The lid closes a spinning centrifuge bowl so that no aerosol escapes. Heights are from the bowl's rim, with the lid locked.

- Bowl: upright bore 189.6 mm, starting 2 below the rim under a lead-in.
- Seal: silicone O-ring 180 x 2.5, carried by the lid, its middle 3 below the rim.
- Swinging buckets: between 6 and 1 below the rim, their feet reach radius 90.8. Tube caps sweep 23.3 mm about pivots at radius 63, 16 below the rim.
- Knob through the centre: 39.9 mm sleeve with a 1.5 mm O-ring on a 37.5 root. A 50 mm slip washer under the knob rests at 12.5; a retaining ring, 45.5 across, sits below 4.5.
- 12,700 rpm, light enough to lift with two fingers.
- Autoclaved, washed with ethanol. 500 a year.

Sealing on the bowl's wall puts all the accuracy at the lid's edge, so lip, seal groove and bore are turned in one chucking from a 6061-T6 slug.

The groove's root is 185.6 mm across. It stretches the O-ring 3% and leaves a 2.0 gap to the wall, a squeeze of 19%. A 1 mm lip holds the ring from below, and the edge above stands within the bowl's lead-in, 0.2 from its wall at the nearest. Inside, the lip stands at radius 92, 1.2 clear of the feet, which leaves only 0.8 mm behind the groove.

The top rises in cones to a deck 16.5 above the rim, with about 2 mm of metal, and clears the tube caps. The centre is dished 4 mm to seat the washer. A boss 46 across gives the 40 mm bore its 8 mm length and the retaining ring its face.

The recess round the boss is turned too, with 3 mm corners. Hard anodising protects the sliding faces.

CAD program (build123d, mm):

```python
"""Lid. The origin is in the plane of the lip's underside, 6 below the bowl's rim when locked."""

from build123d import *

EDGE, BURR = 0.4, 0.2  # broken edges, and those of thin rims
BOWL_R = 96.5
BOWL_T = 1.7
SEAT_R = BOWL_R - BOWL_T  # the rim seal bears on the upright wall, so the spin can't wedge the lid up
LID_R, DISH_R, DISH_Z, DECK_Z = SEAT_R - 0.1, 29, 18.5, 22.5
SEAL_GROOVE_W = 3.3
SEAL_BORE = 2 * (SEAT_R - 2)  # the ring is stretched 3% into its groove, and squeezed 19%, at top speed 18%
LIP_IN, LIP_OUT, LIP_T, LID_T = 92, 94.4, 1, 2  # the lip clears the swung buckets
LID_BORE, BOSS_R, BOSS_Z, UNDER_ROUND = 40, 23, 10.5, 3
BRIM_Z = LIP_T + SEAL_GROOVE_W
LID_EDGE = [(LIP_OUT - 0.6, 0), (LIP_OUT, 0.6), (LIP_OUT, LIP_T), (SEAL_BORE / 2, LIP_T), (SEAL_BORE / 2, BRIM_Z),
            (LID_R - BURR, BRIM_Z), (LID_R, BRIM_Z + BURR)]
LID_TOP = [(LID_R, 7), (91.5, 8), (73, 17.5), (65.5, DECK_Z)]
LID_DISH = [(42, DECK_Z), (DISH_R, DISH_Z), (LID_BORE / 2 + 0.3, DISH_Z), (LID_BORE / 2, DISH_Z - 0.8), (LID_BORE / 2, BOSS_Z)]
LID_UNDER = [(BOSS_R, BOSS_Z), (BOSS_R, DISH_Z - 2.5), (DISH_R, DISH_Z - 2.5), (43, DECK_Z - LID_T), (64.5, DECK_Z - LID_T),
             (72, 15.7), (81.5, BOSS_Z), (LIP_IN - 1, 5.3), (LIP_IN, 4.3), (LIP_IN, EDGE), (LIP_IN + EDGE, 0)]


def turned(outline):
    """A body of revolution about z."""
    with BuildPart(mode=Mode.PRIVATE) as body:
        with BuildSketch(Plane.XZ):
            Polygon(*outline, align=None)
        revolve(axis=Axis.Z)
    return body.part


def circle_at(body, r, z):
    """The edge that a corner of a turned outline makes."""
    return body.edges().filter_by(GeomType.CIRCLE).sort_by_distance((-r, 0, z))[0]


with BuildPart() as lid:
    add(turned([*LID_EDGE, *LID_TOP, *LID_DISH, *LID_UNDER]))
    fillet([circle_at(lid, *LID_UNDER[k]) for k in (1, 3, 4)], UNDER_ROUND)  # hollow corners of the underside

result = lid.part
```
